This plate turns with the shaft of a car air-conditioning compressor at up to 6,000 rpm and drives seven pistons, two of which may push with 2 kN each. Its rim runs between pairs of shoes with 12.6 mm soles, centred 41 mm from the shaft axis, and it must tilt from 1 to 19 degrees on an 18 mm shaft. From the plate's centre, with z along its normal to the rear, two 9 mm pins drive it by balls at (±16, 30, −29.5); each pin runs from its ball inward to the plate, 42 degrees from the plate's plane, and is free for 14 of its 27 mm. A 24 mm spring round the shaft presses on the front, a 21.5 mm ring on the shaft stops the rear at 1 degree, and at 19 degrees a flat hub face of 25 mm radius, 25.2 mm ahead of the centre, stops the front; 500,000 are needed a year.

The rim slides fast under load and the pins press on their brackets, so I forge the plate in 42CrMo4 and harden and grind the rim. A 0.04 mm brass coat keeps steel from running on steel.

At 19 degrees the shoes' centres reach 41 / cos 19° = 43.4 mm on the plate, and their soles 49.7. The rim's flat ends there, so its radius is 50 mm. It is 5.5 mm thick.

The hole is two 18.15 mm bores through one centre, 19 degrees apart. It guides the plate on the shaft and still lets it tilt.

Two brackets hold 13 mm of each pin in a reamed hole. Opposite them stands a counterweight, whose front edge is also the full-tilt stop; its inner edge leans away from the spring. A boss that ends 4.5 mm behind the plate's centre meets the stop ring. The balance holds only near least tilt, because the plate's mass shifts as it leans.

The part in OpenSCAD (millimetres):

```openscad
// Swash plate.

$fn = 96;
eps = 0.01;

PITCH_R = 41;
TILT_MAX = 19;
FORGE_STOCK = 1;
FORGE_DRAFT = 5;
FORGE_FILLET = 1.5;
GASKET_T = 0.3;
REED_T = 0.4;
PLATE_T = 2.8;
BLOCK_L = 48;
THRUST_SEAT = 64;
FRONT_THRUST = [45, 65, 5];
PISTON_L = 55;
SWASH_R = 50;
SWASH_T = 5.5;
SWASH_HUB_R = 31.5;
SWASH_BOSS = [15, 4.5];
SWASH_HOLE = 18.15;
BALL_AT = [16, 30, -29.5];
PIN_D = 9;
PIN_ANGLE = 42;
PIN_FREE = 14;
PIN_L = 27;
PIN_FACE = 24;
BRACKET_H = 26;
LUG_HUB_H = 12.5;
DESTROKE_SPRING = [24, 2];
PLATE_Z = -GASKET_T - PLATE_T;
DECK_Z = PLATE_Z - REED_T - GASKET_T;
JOINT_Z = DECK_Z - BLOCK_L;
TOP_Z = PLATE_Z - REED_T - 0.5 - PISTON_L;  // shoe centre at top dead centre, with 0.5 over the crown
LUG_PLATE_Z = JOINT_Z - THRUST_SEAT + FRONT_THRUST[2];
SHOULDER_Z = LUG_PLATE_Z + LUG_HUB_H;

// The plate tilts about the shoe centre at top dead centre, so that the top clearance stays.
function swash_z(tilt) = TOP_Z - PITCH_R * tan(tilt);

WEIGHT_H = round(100 * (swash_z(TILT_MAX) - SHOULDER_Z - SWASH_HUB_R * sin(TILT_MAX)) / cos(TILT_MAX)) / 100;
WEB_Z = -SWASH_T / 2 - FORGE_STOCK;

// Drafted wall with a filleted foot, as (inset, depth) from the top edge down.
function wall(h, steps = 8) =
    let (
        depth = h - FORGE_FILLET,
        inset = depth * tan(FORGE_DRAFT) + FORGE_FILLET / cos(FORGE_DRAFT)
    )
    [
        [0, 0],
        for (i = [0 : steps])
            let (a = FORGE_DRAFT + (90 - FORGE_DRAFT) * i / steps)
            [inset - FORGE_FILLET * cos(a), depth + FORGE_FILLET * sin(a)]
    ];

// A solid of revolution about z through (r, z).
module turned(points) {
    rotate_extrude() polygon(points);
}

// A round cutter that changes its radius from z0 down to z1; a negative angle widens it.
module boss(r, z0, z1, angle) {
    turned([
        [0, z0 + eps],
        [r, z0 + eps],
        [r, z0],
        [r - abs(z1 - z0) * tan(angle), z1],
        [0, z1]
    ]);
}

// Drafted round post that hangs from z = 0, the corner of a forged lug.
module post(r, h) {
    turned([[0, 0], for (p = wall(h)) [r - p[0], -p[1]], [0, -h]]);
}

// Drafted ring sector that hangs from z = 0, with rounded corners.
module sector(r0, r1, start, end, radius, h) {
    w = wall(h);
    a0 = asin(radius / (r0 + radius));
    a1 = asin(radius / (r1 - radius));

    module end_cap() {
        hull() {
            translate([(r0 + radius) * cos(a0), radius, 0]) post(radius, h);
            for (a = [a1, (a0 + a1) / 2, a0])
                translate([(r1 - radius) * cos(a), (r1 - radius) * sin(a), 0]) post(radius, h);
        }
    }

    rotate(start + a0)
        rotate_extrude(angle = end - start - 2 * a0)
            polygon([
                for (p = w) [r1 - p[0], -p[1]],
                for (i = [len(w) - 1 : -1 : 0]) [r0 + w[i][0], -w[i][1]]
            ]);
    rotate(start) end_cap();
    rotate(end) mirror([0, 1, 0]) end_cap();
}

// brackets of the guide pins; their backs slope with the pins
module bracket() {
    difference() {
        translate([BALL_AT[0], 14, WEB_Z + 1])
            hull()
                for (x = [-5, 5], y = [-9, 9])
                    translate([x, y, 0]) post(5, BRACKET_H + WEB_Z + 1);
        translate(BALL_AT)
            rotate([-PIN_ANGLE, 0, 0])
                translate([-100, -100, -108.5])
                    cube([200, 200, 100]);
    }
}

// counterweight; its inner edge leans away, to clear the spring at full tilt
module weight() {
    difference() {
        translate([0, 0, WEB_Z + 1])
            sector(16.5, SWASH_HUB_R + 2.3, 170, 370, 4, WEIGHT_H + FORGE_STOCK + WEB_Z + 1);
        boss(DESTROKE_SPRING[0] / 2 + 1.7, 0, -30, -TILT_MAX);
    }
}

module lugs() {
    difference() {
        union() {
            bracket();
            mirror([1, 0, 0]) bracket();
            weight();
        }
        boss(DESTROKE_SPRING[0] / 2 + 0.5, WEB_Z + 1, -30, -4);
    }
}

module forging() {
    translate([0, 0, WEB_Z])
        cylinder(r = SWASH_R + FORGE_STOCK, h = SWASH_BOSS[1] + FORGE_STOCK - WEB_Z);
    lugs();
}

half = SWASH_T / 2;
swash_rim = [
    [SWASH_HUB_R, -half],
    [SWASH_R - 0.3, -half],
    [SWASH_R, 0.3 - half],
    [SWASH_R, half - 0.3],
    [SWASH_R - 0.3, half],
    [SWASH_BOSS[0] + 3, half],
    SWASH_BOSS
];

module hole() {
    cylinder(h = SWASH_HOLE, d = SWASH_HOLE, center = true);
}

// spot face and reamed hole of a guide pin, with the 140 degree point of the drill
drill_r = (PIN_D - 0.2) / 2;

module pin_room() {
    rotate([90 - PIN_ANGLE, 0, 0])
        turned([
            [0, 0],
            [PIN_FACE / 2, 0],
            [PIN_FACE / 2, PIN_FREE],
            [PIN_D / 2, PIN_FREE],
            [PIN_D / 2, PIN_L + 0.5],
            [drill_r, PIN_L + 0.5],
            [drill_r, PIN_L + 1.5],
            [0, PIN_L + 1.5 + drill_r * tan(20)]
        ]);
}

difference() {
    intersection() {
        forging();
        turned(concat([[0, -30], [SWASH_HUB_R, -30]], swash_rim, [[0, SWASH_BOSS[1]]]), $fn = 192);
    }

    translate([-35, -35, -30]) cube([70, 32, 30 - WEIGHT_H]);

    // flared, so that the plate can tilt
    hole();
    rotate([-TILT_MAX, 0, 0]) hole();

    for (side = [-1, 1])
        translate([side * BALL_AT[0], BALL_AT[1], BALL_AT[2]]) pin_room();
}
```
